This frame ties three switchable magnets together under a portable welding arm. Datum: the arm's vertical axis and the steel floor.

- Magnets: 42 × 42 mm, 44 mm high, poles on the floor, centred 108, 138 and 108 mm out at −30°, 90° and 210°. Two opposite sides of each have M4 threads, 30 mm apart along the arm and 11 mm up.
- Above: an insulating disc rests at height 44 mm, 96 mm across, with a spigot 43.9 mm across and 3 mm deep. Six M6 screws on a 72 mm circle, from 0°, rise through insulating bushes: 8.8 mm shank, 15 mm flange seated at height 34 mm.
- Ends: a 3 mm plate, 64 mm wide, closes each arm 131 mm out (161 mm on the long one), on M3 screws 53 mm apart, 22.75 mm up.

Each magnet pulls up to 1,800 N. Only the poles may touch the floor, which carries spatter. 300 a year.

The frame must hold three magnets level and stay off the floor. I mill it from aluminium plate: one outline, counterbores from below, then side holes in a jig.

It runs from 1.5 to 44 mm high, which leaves the relief under it and puts its top level with the magnets. Each arm is a fork, open at the end. Its slot is 42.3 mm wide, so the magnet slides in with 0.15 mm a side. The slot runs 7 mm past the magnet, so its 6.5 mm corner radii stay clear.

The prongs are 10.85 mm thick, enough for M3 threads in their ends. The long arm's load is worst where the section passes through the two nearest screw wells: 1,800 N × 107 mm over about 16,600 mm³ gives 12 MPa, so strength is ample.

The 16 mm wells under the bushes leave 10 mm of metal above. A 44 mm bore takes the disc's spigot.

CAD program (build123d, mm):

```python
"""Base frame."""

import math
from dataclasses import dataclass, replace
from build123d import *

EDGE = 0.3  # how far the bush holes' cutter runs out past the top face
PITCH = {2: 0.4, 2.5: 0.45, 3: 0.5, 4: 0.7, 5: 0.8, 6: 1, 8: 1.25}
CLEAR = {2: 2.4, 2.5: 2.9, 3: 3.4, 4: 4.5, 5: 5.5, 6: 6.6, 8: 9}
UP = (0, 0, 1)
BASE_ARMS = {-30: 0, 90: 30, 210: 0}  # angle and added length
BASE_REACH, BASE_WIDTH, BASE_HEIGHT, BASE_WAIST, BASE_BORE = 131, 64, 44, 52, 44
BASE_RELIEF = 1.5  # the frame clears spatter, and only the poles bear; their screws are tightened with the magnets switched on, on a surface plate
END_SCREWS = 53
MAGNET = 42
MAGNET_AT = 108
MAGNET_SCREWS = 30
MAGNET_SCREW_HEIGHT = 11
PLATE_CIRCLE = 72
BUSH = 9
BUSH_SEAT = 34
BUSH_WELL = 16


@dataclass(frozen=True)
class Holes:
    """Like holes from their mouths into the piece. kind: through, blind, flat, tap, tap through, ream, ream through."""

    mouths: list
    way: tuple
    d: float
    depth: float
    kind: str = "through"
    cone: float = 0
    point: float = 140  # the drill's angle

    @property
    def drill(self):
        return self.d - PITCH[self.d] if "tap" in self.kind else round(self.d - 0.2, 1) if "ream" in self.kind else self.d

    @property
    def drill_depth(self):
        return self.depth + {"tap": 2 * PITCH.get(self.d, 0), "ream": 1}.get(self.kind, 0)

    def at(self, place):
        return replace(self, mouths=[spot(place, *p) for p in self.mouths], way=heading(place, self.way))

    def places(self, sunk=0):
        return [Plane(Vector(p) + Vector(self.way) * sunk, z_dir=-Vector(self.way)).location for p in self.mouths]


def spot(place, x=0, y=0, z=0):
    return tuple(round(v, 9) for v in (place * Pos(x, y, z)).position)


def heading(place, way=UP):
    return tuple(round(v, 11) for v in (place * Pos(*way)).position - place.position)


def polar(radius, angle, z=0):
    return radius * math.cos(math.radians(angle)), radius * math.sin(math.radians(angle)), z


def circle_of(count, across, z, start=0):
    return [polar(across / 2, start + 360 * k / count, z) for k in range(count)]


def half_section(points):
    with BuildSketch(Plane.XZ) as sketch:
        Polygon(*points, align=None)
    return sketch.sketch


def spun(points):
    with BuildPart() as part:
        revolve(half_section(points), Axis.Z)
    return part.part


def drills(*patterns):
    """What drills, taps, reamers and countersinks take away."""
    solids = []
    for holes in patterns:
        r, core, end = holes.d / 2, holes.drill / 2, -holes.drill_depth
        mouth = [(holes.cone / 2, 1), (holes.cone / 2, 0), (r, r - holes.cone / 2)] if holes.cone else [(r, 0)]
        floor = [(0, end)]
        if holes.kind in ("tap", "ream", "blind"):
            floor = [(core, -holes.depth), (core, end)] * (holes.kind != "blind") + [(0, end - core * math.tan(math.radians(90 - holes.point / 2)))]
        tool = spun([(0, mouth[0][1]), *mouth, (r, -holes.depth), *floor])
        solids += [place * tool for place in holes.places()]
    return solids


def arm(angle):
    return Rot(0, 0, angle) * Pos(BASE_ARMS[angle], 0)


def base_outline():
    corner = (BASE_WAIST - BASE_WIDTH / 2 * math.sin(math.radians(60))) * 2
    slot, half, room = MAGNET_AT - MAGNET / 2 - 7, BASE_WIDTH / 2, MAGNET / 2 + 0.15
    prong = lambda added, side: [(corner - added, side * half), (BASE_REACH, side * half), (BASE_REACH, side * room), (slot, side * room)]
    with BuildSketch() as sketch:
        Polygon(*(spot(arm(angle), x, y)[:2] for angle, added in BASE_ARMS.items() for x, y in prong(added, -1) + prong(added, 1)[::-1]), align=None)
        fillet(sketch.vertices().filter_by(lambda v: math.hypot(v.X, v.Y) < BASE_REACH), 6.5)
    return sketch.sketch


def end_screws(x):
    return [(x, side * END_SCREWS / 2, (BASE_RELIEF + BASE_HEIGHT) / 2) for side in (1, -1)]


def magnet_screws(side, y):
    return [(MAGNET_AT + k * MAGNET_SCREWS / 2, side * y, MAGNET_SCREW_HEIGHT) for k in (1, -1)]


def plate_screws(z):
    return circle_of(6, PLATE_CIRCLE, z)


def base_bush_holes():
    return [Holes(plate_screws(BASE_RELIEF), UP, d, top - BASE_RELIEF, "flat") for d, top in ((BUSH, BASE_HEIGHT + EDGE), (BUSH_WELL, BUSH_SEAT))]


def base_side_holes():
    one_arm = [Holes(end_screws(BASE_REACH), (-1, 0, 0), 3, 9, "tap"),
               *(Holes(magnet_screws(side, BASE_WIDTH / 2), (0, -side, 0), CLEAR[4], (BASE_WIDTH - MAGNET) / 2) for side in (1, -1))]
    return [holes.at(arm(angle)) for angle in BASE_ARMS for holes in one_arm]


with BuildPart() as part:
    extrude(Pos(0, 0, BASE_RELIEF) * base_outline(), BASE_HEIGHT - BASE_RELIEF)
    Hole(BASE_BORE / 2)
    add(drills(*base_bush_holes(), *base_side_holes()), mode=Mode.SUBTRACT)

result = part.part
```
